Two of these bars close on a layer of drinks packs from left and right and push it square. Heights are from the axis of the two racks that carry the bar; lengths are from midway between them.

- Racks: 30 mm round, at ±340 mm, with an M8 thread in each end face.
- The packs stand on a plate 90 mm below the axis and are 120 to 350 mm high. A layer is up to 1,200 mm long.
- Push: 900 N, with peaks of 1,800 N.
- Layers slide in lengthwise and may be 30 mm off to the side.
- With the bar open, a carriage passes 8 mm behind its back, and the carriage's screw heads 2 mm. The carriage's underside is 20 mm above the axis.
- Two blades that push on the layer's ends cross under the bar. Their top edges are 30 mm below the axis.
- Nothing may stand out towards the packs.
- The packs are often wet.
- Needed: 50 a year.

Wet packs rub along this bar, so it is stainless 304, laser-cut from 8 mm sheet and left unpainted. It reaches from 25 mm below the axis, 5 mm over the blades, to 75 mm above, so even a 120 mm pack meets it over 55 mm.

The straight part is 1,200 mm, as long as the longest layer. Beyond each rack 260 mm overhang. At peak that gives 1.5 × 260² / 2 = 51 N m, or about 58 MPa at the screw hole.

Each end continues in a flare, bent back 15° over 115 mm. That brings the tip 30 mm aside and leads a crooked layer in. The flares would hit the passing carriage at full height, so they stop 13 mm above the axis and pass 7 mm under it. The taller middle part ends 35 mm before each bend, so only the low tab is folded.

Two countersunk M8 screws hold the bar to the racks, flush with the face.

The model, in FreeCAD:

```python
"""Side bar. Its flared ends are low enough to pass under the rear carriage."""

import math
import FreeCAD as App
import Part
from FreeCAD import Vector

CLEARANCE = {3: 3.4, 4: 4.5, 5: 5.5, 6: 6.6, 8: 9, 10: 11, 12: 13.5, 16: 17.5, 20: 22}


def about(middle, half):
    return (middle - half, middle + half)


RACKS = about(0, 340)
BAR_T = 8
SIDE_BAR_HALF, SIDE_BAR_TOP_HALF, SIDE_BAR_Z = 600, 565, (-25, 75)
FLARE_ANGLE, FLARE_LENGTH, FLARE_R, FLARE_TOP = 15, 115, 10, 13  # the flares lead a layer in from 30 aside


def point(side, r, angle, along=0):
    """A point on a bend of radius r, or further along the flare that leaves it at the angle."""
    a = math.radians(angle)
    x = SIDE_BAR_HALF + r * math.sin(a) + along * math.cos(a)
    y = FLARE_R - r * math.cos(a) + along * math.sin(a)
    return Vector(side * x, y, SIDE_BAR_Z[0])


def line(start, end):
    return Part.LineSegment(start, end).toShape()


def flare(side, r):
    """The flare's tip, then the end, middle and start of its bend."""
    return [point(side, r, FLARE_ANGLE, FLARE_LENGTH)] + [point(side, r, a) for a in (FLARE_ANGLE, FLARE_ANGLE / 2, 0)]


def long_side(r, side):
    """One long side of the bar's outline, with bends of radius r, ending at the flare on the given side."""
    tip_1, end_1, middle_1, start_1 = flare(-side, r)
    tip_2, end_2, middle_2, start_2 = flare(side, r)
    return [
        line(tip_1, end_1),
        Part.Arc(end_1, middle_1, start_1).toShape(),
        line(start_1, start_2),
        Part.Arc(start_2, middle_2, end_2).toShape(),
        line(end_2, tip_2),
    ]


def countersunk(shape, size, face, back, spots):
    """Through holes along Y for ISO 10642 screws, sunk at the face."""
    inward = Vector(0, math.copysign(1, back - face), 0)
    tools = []
    for x, z in spots:
        start = Vector(x, face, z)
        tools.append(Part.makeCylinder(CLEARANCE[size] / 2, abs(back - face), start, inward))
        tools.append(Part.makeCone(1.12 * size, size / 2, 0.62 * size, start, inward))
    for tool in tools:
        shape = shape.cut(tool)
    return shape


outer, inner = FLARE_R + BAR_T, FLARE_R
outline = long_side(outer, 1)
outline.append(line(flare(1, outer)[0], flare(1, inner)[0]))
outline += long_side(inner, -1)
outline.append(line(flare(-1, inner)[0], flare(-1, outer)[0]))
profile = Part.Face(Part.Wire(outline))
bar = profile.extrude(Vector(0, 0, FLARE_TOP - SIDE_BAR_Z[0]))
top = Part.makeBox(2 * SIDE_BAR_TOP_HALF, BAR_T, SIDE_BAR_Z[1] - FLARE_TOP,
                   Vector(-SIDE_BAR_TOP_HALF, -BAR_T, FLARE_TOP))
bar = bar.fuse(top).removeSplitter()
bar = countersunk(bar, 8, -BAR_T, 0, [(x, 0) for x in RACKS])

result = bar
Part.show(result)
```
